A rover's wheel leg hangs from this housing, which also holds the leg's drive motor, 60 mm in diameter. Positions are from the motor's axis and the face of the chain case. The case has an 80 mm register, free 4 mm deep, M8 threads at 48 mm radius on both sides and below, the side ones with 12 mm dowel sleeves, and M6 threads 43.5 mm up and 20 mm either side. The motor reaches 182 mm out from the face. The steering kingpin stands on top, 113 mm out and 40 mm up: an 84 mm flange with a 32 mm spigot and four M8 screws, 42 mm apart along and 54 mm across, and a 6 mm dowel 30 mm further out than its axis and 20 mm to the left, seen from the outer end. Motor leads come down its 22 mm bore. A cap closes the housing's outer end with two M4 screws, 27 mm either side and 29 mm up. The leg swings under the steering head's pod cover, whose rim is 51 mm above the axis. The tyre runs 68 mm below the axis. The wheel brings up to 1.6 kN m into the case joint. It meets mud and rain, and the motor needs cooling; 160 a year.

The section between case and kingpin carries the whole leg, so I choose ductile iron over aluminium. The round part is 70 mm across with a 60.3 mm bore. At 1.6 kN m a plain ring sees about 106 MPa. It also leaves 33 mm over the tyre.

The bore clears the motor by only 0.15 mm all round, and heat-conducting paste fills the gap, so the casting is the heat sink. Above the axis the flanks rise straight into a low roof. The metal in those corners gives the kingpin's M8 screws 14 mm of thread beside the bore.

At the case, lobes carry the screws, and the side holes are bored for the sleeves, which take the shear. From case to kingpin a channel 18 mm wide lets the housing slide over the motor and its leads.

Sand casting forms the lobes, the blend behind the flange and the cored channel in one pour. Bore, flange, end and kingpin pad are machined.

CAD program (CadQuery, mm):

```python
"""Motor housing. z runs outward from the case's face, y up from the motor's axis. Ductile iron, as the whole leg hangs on its flange. The motor lies in the bore in heat-conducting paste."""

from math import asin, cos, degrees, radians, sin
import cadquery as cq

TYRE_R = 300
PAD_Z = 708
KINGPIN_SPIGOT = 32
KINGPIN_BORE = 22
KINGPIN_BOLTS, KINGPIN_DOWEL = (42, 54), (30, 20)  # along and across the motor housing
KINGPIN_PILOT, PAD_RELIEF, PAD_RELIEF_D = 5, 0.5, 60  # the flange bears on its rim alone, and stays shut to 1.9 kN m sideways and 1.4 fore and aft
CASE_U, DROP = -150, 368
CASE_TOP_FACE = 37
GEARBOX_FLANGE = 80
HOUSING_R, HOUSING_BORE = 35, 60.3
HOUSING_L = 184
HOUSING_EAVES = 36
HOUSING_TOP = 39.6
HOUSING_FLANGE_R, HOUSING_BLEND_R, HOUSING_BLEND_END, LOBE_R, LOBE_T, HOUSING_SCREW_R = 43, 24, 27, 9, 12, 48
TOP_LOBE_SCREWS, TOP_LOBE_R = ((-20, 43.5), (20, 43.5)), 5.5  # low enough to swing under the pod cover
SLEEVE_D, SLEEVE_L = 12, 12  # dowel sleeves round the two side screws take the wheel's thrust
LEAD_WAY, LEAD_WAY_TOP = 18, 35.2  # the motor's leads lie in it while the motor slides in or out
HOUSING_U = CASE_U + CASE_TOP_FACE
CAP_SCREWS = ((-27, 29), (27, 29))
PITCH = {3: 0.5, 4: 0.7, 5: 0.8, 6: 1, 8: 1.25, 10: 1.5, 12: 1.75, 16: 2}
CLEAR = {3: 3.4, 4: 4.5, 5: 5.5, 6: 6.6, 8: 9, 10: 11, 12: 13.5}


def polar(r, angle, about=(0, 0)):
    return about[0] + r * cos(radians(angle)), about[1] + r * sin(radians(angle))


def grid_of(w, h, about=(0, 0)):
    return [(about[0] + i * w / 2, about[1] + j * h / 2) for i, j in ((-1, -1), (1, -1), (1, 1), (-1, 1))]


def tap_drill(d):
    return round(d - PITCH[d] + 0.01, 1)


def bore(plane, points, d, depth):
    """Flat-bottomed cutters that hang from the plane."""
    return cq.Workplane(plane).pushPoints(points).circle(d / 2).extrude(-depth)


def tapped(plane, points, d, depth):
    """Blind tapped holes that hang from the plane: the thread, and the tap drill three pitches deeper."""
    return bore(plane, points, d, depth).union(bore(plane, points, tap_drill(d), depth + 3 * PITCH[d]))


def through(points, d, length):
    """Cutters centred on z = 0."""
    return cq.Workplane("XY").pushPoints(points).circle(d / 2).extrude(length / 2, both=True)


LOBE_ANGLES = (0, 180, 270)
HOUSING_SCREWS = [polar(HOUSING_SCREW_R, angle) for angle in LOBE_ANGLES]
SLEEVES = HOUSING_SCREWS[:2]
KINGPIN_AT = -HOUSING_U  # along the housing
PAD_Y = PAD_Z - TYRE_R - DROP
PAD_HOLES = [(x, KINGPIN_AT + z) for x, z in grid_of(*KINGPIN_BOLTS[::-1])]
PAD_PLANE = cq.Plane(origin=(0, PAD_Y, 0), xDir=(-1, 0, 0), normal=(0, 1, 0))
PAD_DOWEL = (KINGPIN_DOWEL[1], KINGPIN_AT + KINGPIN_DOWEL[0])
PAD_LENGTH, REGISTER_DEPTH, SEAT_CUT = 90, KINGPIN_PILOT + 0.5, 4
LOBE_SEATS = {**dict.fromkeys(LOBE_ANGLES, 41), 90: 38.2}  # from this radius outward the lobes are faced for the screw heads


def housing_tube():
    """Round below, with flat flanks and a gabled roof."""
    return (
        cq.Workplane("XY")
        .moveTo(-HOUSING_R, 0)
        .threePointArc((0, -HOUSING_R), (HOUSING_R, 0))
        .lineTo(HOUSING_R, HOUSING_EAVES)
        .lineTo(0, HOUSING_TOP)
        .lineTo(-HOUSING_R, HOUSING_EAVES)
        .close()
        .extrude(HOUSING_L)
        .edges("|Z").edges(">>Y[-2]")
        .fillet(3)
    )


def housing_flange():
    """The round flange, with the blend that runs from its rim into the tube."""
    centre = (HOUSING_R - 0.2 + HOUSING_BLEND_R, HOUSING_BLEND_END)
    rim = 270 - degrees(asin((centre[0] - HOUSING_FLANGE_R) / HOUSING_BLEND_R))
    return (
        cq.Workplane("XZ")
        .lineTo(HOUSING_FLANGE_R, 0)
        .lineTo(*polar(HOUSING_BLEND_R, rim, centre))
        .threePointArc(polar(HOUSING_BLEND_R, (rim + 180) / 2, centre), polar(HOUSING_BLEND_R, 180, centre))
        .lineTo(0, HOUSING_BLEND_END)
        .close()
        .revolve(360, (0, 0, 0), (0, 1, 0))
    )


def lead_way():
    return (
        cq.Workplane("XY", origin=(0, 0, KINGPIN_AT))
        .polyline([
            (-LEAD_WAY / 2, 0),
            (LEAD_WAY / 2, 0),
            (LEAD_WAY / 2, LEAD_WAY_TOP - 0.2),
            (0, LEAD_WAY_TOP),
            (-LEAD_WAY / 2, LEAD_WAY_TOP - 0.2),
        ])
        .close()
        .extrude(-HOUSING_L)
        .edges("|Z").edges(">>Y[-2]")
        .fillet(3)
    )


def housing_lobes():
    """The flange's three round lobes and its wide top one."""
    tip, root, (x, y) = HOUSING_SCREW_R + LOBE_R, HOUSING_BORE / 2 - 4, TOP_LOBE_SCREWS[1]
    wide, top = x + TOP_LOBE_R + 1, y + TOP_LOBE_R
    height = LOBE_T + 1.5
    lobe = (
        cq.Workplane("XY", origin=(root, 0, 0))
        .box(tip - root, 2 * LOBE_R, height, centered=(False, True, False))
        .edges("|Z and >X")
        .fillet(LOBE_R - 0.2)
    )
    top_lobe = (
        cq.Workplane("XY", origin=(0, root, 0))
        .box(2 * wide, top - root, height, centered=(True, False, False))
        .edges("|Z and >Y")
        .fillet(TOP_LOBE_R)
    )
    return [lobe.rotate((0, 0, 0), (0, 0, 1), angle) for angle in LOBE_ANGLES] + [top_lobe]


housing = housing_tube().union(housing_flange())
for lobe in housing_lobes():
    housing = housing.union(lobe)
for angle, r in LOBE_SEATS.items():
    seat = cq.Workplane("XY").box(3 * LOBE_R, 2 * HOUSING_R, SEAT_CUT, centered=(False, True, False))
    housing = housing.cut(seat.translate((r, 0, LOBE_T)).rotate((0, 0, 0), (0, 0, 1), angle))

pad = cq.Workplane("XY", origin=(0, PAD_Y - 20, KINGPIN_AT)).box(2 * HOUSING_R, 20, PAD_LENGTH, centered=(True, False, True))
spigot = cq.Workplane("XY").circle(GEARBOX_FLANGE / 2 - 0.03).extrude(-3)
housing = (
    housing.union(pad)
    .union(spigot)
    .cut(through([(0, 0)], HOUSING_BORE, 3 * HOUSING_L))
    .faces("<Z")
    .edges(cq.selectors.RadiusNthSelector(0))
    .chamfer(1)
    .cut(lead_way())
    .cut(through(HOUSING_SCREWS, CLEAR[8], 2 * LOBE_T))
    .cut(through(SLEEVES, SLEEVE_D + 0.05, SLEEVE_L + 1))
    .cut(through(TOP_LOBE_SCREWS, CLEAR[6], 2 * LOBE_T))
)

for d, depth in ((PAD_RELIEF_D, PAD_RELIEF), (KINGPIN_SPIGOT, REGISTER_DEPTH), (KINGPIN_BORE, 20)):
    housing = housing.cut(bore(PAD_PLANE, [(0, KINGPIN_AT)], d, depth))
housing = (
    housing.cut(tapped(PAD_PLANE, PAD_HOLES, 8, 14))
    .cut(bore(PAD_PLANE, [PAD_DOWEL], 6, 10))
    .cut(tapped(cq.Plane.XY((0, 0, HOUSING_L)), CAP_SCREWS, 4, 11))
)

result = housing
```
